The part holds a fixed, overhung wheel axle on top of a chassis rail. Heights are from the rail's top, lengths from its outer side.

- Rail: S355 tube, top 50 mm wide with 4 mm corner radii.
- Axle: 34.97 mm diameter, its centre 28 mm above the rail, square across it.
- A 45 mm spacer ring presses on the part's outer end, 2 mm outside the rail. The axle's full diameter ends 40 mm inboard of that face; a nut on the smaller thread beyond clamps the part with 55 kN.
- A parallel key, 10 wide and 28 long, stands 3 mm out of the axle at its side.
- An M8 x 12 set screw secures the axle from above.
- Load: 2,900 N toward the rail, 165 mm outboard of the outer end, and up to 320 N m about the axle.
- Outdoors; 240 a year.

The nut can only clamp if the part reaches past the end of the axle's full diameter, so I make it 42 mm long against the 40 given. It is milled from S355, which welds well to the rail.

A round head of 60 mm leaves 12.5 mm round the bore, and about 9 mm behind the 3.3 mm deep keyway. The keyway lies at the side, as the axle's key does. Below, straight flanks run out to a foot 68 mm wide. It is wider than the head, so a torch reaches all four edges. The load makes about 540 N m at the foot; a weld of 3 to 4 mm throat all round carries that at a nominal 50 MPa, and the torque adds about 20 at its corners.

Welding would pull a finished bore out of line, so bore and end faces are finished after it. Chamfers of 0.8 mm lead the axle in. The M8 hole enters from the top at mid-length, with 12.5 mm of wall for its thread.

The model, in build123d:

```python
"""Axle sleeve.

The origin is on the bore's axis at the inner end. y points away from the rail, whose top is at y = -28;
z points outboard, and the rail's outer side is at z = 40.
"""

import math
from build123d import *

SLEEVE_D = 60
SLEEVE_L = 42
SLEEVE_FLAT = 28
SLEEVE_FOOT = 68
SEAT_D = 35
SEAT_LEAD_IN = 0.8
KEY_ANGLE = -90  # from +y: the keyway lies at the side, where the wheel's load does not stress the axle
SEAT_KEY = (10, 8, 28)
KEYWAY_DEPTH = 3.3


def polar(r, angle):
    return r * math.cos(math.radians(angle)), r * math.sin(math.radians(angle))


def hub_keyway(bore, key, depth=KEYWAY_DEPTH, angles=(0,)):
    """A keyway at each angle from +y."""
    with BuildSketch() as way:
        for angle in angles:
            Rectangle(key[0], bore / 2 + depth, angle, align=(Align.CENTER, Align.MIN))
    return way.sketch


def sleeve_outline():
    """A round head on a foot that is wide enough to be welded all round."""
    r, toe = SLEEVE_D / 2, SLEEVE_FOOT / 2
    x, y = polar(r, math.degrees(math.acos(r / math.hypot(toe, SLEEVE_FLAT)) - math.atan2(SLEEVE_FLAT, toe)))
    with BuildSketch() as outline:
        with BuildLine():
            Polyline((-x, y), (-toe, -SLEEVE_FLAT), (toe, -SLEEVE_FLAT), (x, y))
            ThreePointArc((x, y), (0, r), (-x, y))
        make_face()
    return outline.sketch


with BuildPart() as sleeve:
    extrude(sleeve_outline(), SLEEVE_L)
    Hole(SEAT_D / 2)
    chamfer(sleeve.edges().filter_by(GeomType.CIRCLE).sort_by(SortBy.RADIUS)[:2], SEAT_LEAD_IN)
    extrude(hub_keyway(SEAT_D, SEAT_KEY, angles=[KEY_ANGLE]), SLEEVE_L, mode=Mode.SUBTRACT)
    with Locations(Location((0, SLEEVE_D / 2, SLEEVE_L / 2), (-90, 0, 0))):
        Hole(8 / 2, SLEEVE_D / 4)  # M8 for the set screw

result = sleeve.part
```
